- Keeps two ball bearings apart inside a free-running belt pulley at a robot's elbow.
- Bearings: 6003 (17 x 35 x 10). Their inner rings sit on a 17 mm shaft and are about 23 mm across at the faces.
- The pulley's own shoulders hold the outer rings 24 mm apart, face to face.
- An M6 screw and washer on the shaft's end clamp both inner rings against a shaft shoulder, with up to 10 kN. That force must pass between the rings without loading the balls.
- The pulley's bore between the bearings is 31 mm and turns round the spacer.
- Dry indoor air. For 400 robots a year, one each.

Length is what matters here. The pulley sets the outer rings 24 mm apart, so the spacer is 24 mm long too; a shorter one would let the screw squeeze the balls sideways. It is bored and parted from C45 bar, then faced to length so that both ends are parallel.

The outside is 22 mm. That stays on the inner rings' faces and leaves 4.5 mm to the turning pulley. The bore is 17.2 mm, which slides over the shaft without locating on it.

With 0.5 mm chamfers, each end face runs from 18.2 to 21 mm across, or 86 mm². The full 10 kN then gives 116 MPa, which C45 carries without hardening.

The model, in build123d:

```python
"""Elbow spacer."""

import math
from collections import namedtuple
from build123d import *

Round = namedtuple("Round", "start outside inside reliefs threads ramp", defaults=((), (), (), None))
Bearing = namedtuple("Bearing", "bore outside width")
LEAD_IN = 0.5
B6003 = Bearing(17, 35, 10)
ELBOW_SPACER = Round(0, [(22, 24)], [(B6003.bore + 0.2, 24)])
CUT = Mode.SUBTRACT


def spun(points):
    return Solid.revolve(Face(Wire.make_polygon([(r, 0, z) for r, z in points])), 360, Axis.Z)


def spin(points, at=(0, 0), mode=Mode.ADD):
    """Revolves a half section of (radius, z)."""
    add(spun(points).moved(Pos(*at)), mode=mode)


def drill(*kinds):
    for holes in kinds:
        r = holes.d / 2
        points = [(0, holes.depth + 0.3 * holes.d), (r, holes.depth)]
        if holes.ream:
            points += [(holes.ream / 2, holes.depth), (holes.ream / 2, 0)]
        elif holes.thread:
            major, _, length = holes.thread
            points += [(r, length), (major / 2, length), *([(major / 2, (holes.sink - major) / 2), (holes.sink / 2, 0)] if holes.sink else [(major / 2, 0)])]
        elif holes.counterbore:
            points += [(r, holes.counterbore[1]), (holes.counterbore[0] / 2, holes.counterbore[1]), (holes.counterbore[0] / 2, 0)]
        else:
            points += [(r, holes.sink / 2 - r), (holes.sink / 2, 0)] if holes.sink else [(r, 0)]
        tool = spun(points + [(points[-1][0], -0.4), (0, -0.4)])
        add([tool.moved(Plane(spot, z_dir=holes.way).location) for spot in holes.spots], mode=CUT)


def ramp_length(shape):
    k, d, angle = shape.ramp
    return (shape.outside[k][0] - d) / 2 / math.tan(math.radians(angle))


def contour(shape, side):
    """(radius, z) up a row of steps, with a lead-in on each corner that stands out; side is 1 outside and -1 inside."""
    points, z, steps = [], shape.start, shape.outside if side > 0 else shape.inside
    for k, (d, top) in enumerate(steps):
        r = d / 2
        below, above = (side * (r - steps[j][0] / 2) if 0 <= j < len(steps) else LEAD_IN for j in (k - 1, k + 1))
        if side > 0 and shape.ramp and shape.ramp[0] == k:
            points += [(shape.ramp[1] / 2, z), (r, z + ramp_length(shape))]
        else:
            points += [(r - side * min(below, LEAD_IN), z), (r, z + min(below, LEAD_IN))] if below > 0.05 else [(r, z)]
        points += [(r, top - min(above, LEAD_IN)), (r - side * min(above, LEAD_IN), top)] if above > 0.05 else [(r, top)]
        z = top
    return [p for p, q in zip(points, points[1:] + [None]) if not q or math.dist(p, q) > 1e-6]


def turn(shape):
    inside = contour(shape, -1) if shape.inside else [(0, shape.start), (0, shape.outside[-1][1])]
    spin(contour(shape, 1) + inside[::-1])
    for d, z0, z1 in shape.reliefs:
        spin([(d / 2, z0), (d / 2 + 4, z0), (d / 2 + 4, z1), (d / 2, z1)], mode=CUT)


def turned_piece(shape, *holes):
    with BuildPart() as piece:
        turn(shape)
        drill(*holes)
    return piece.part


result = turned_piece(ELBOW_SPACER)
```
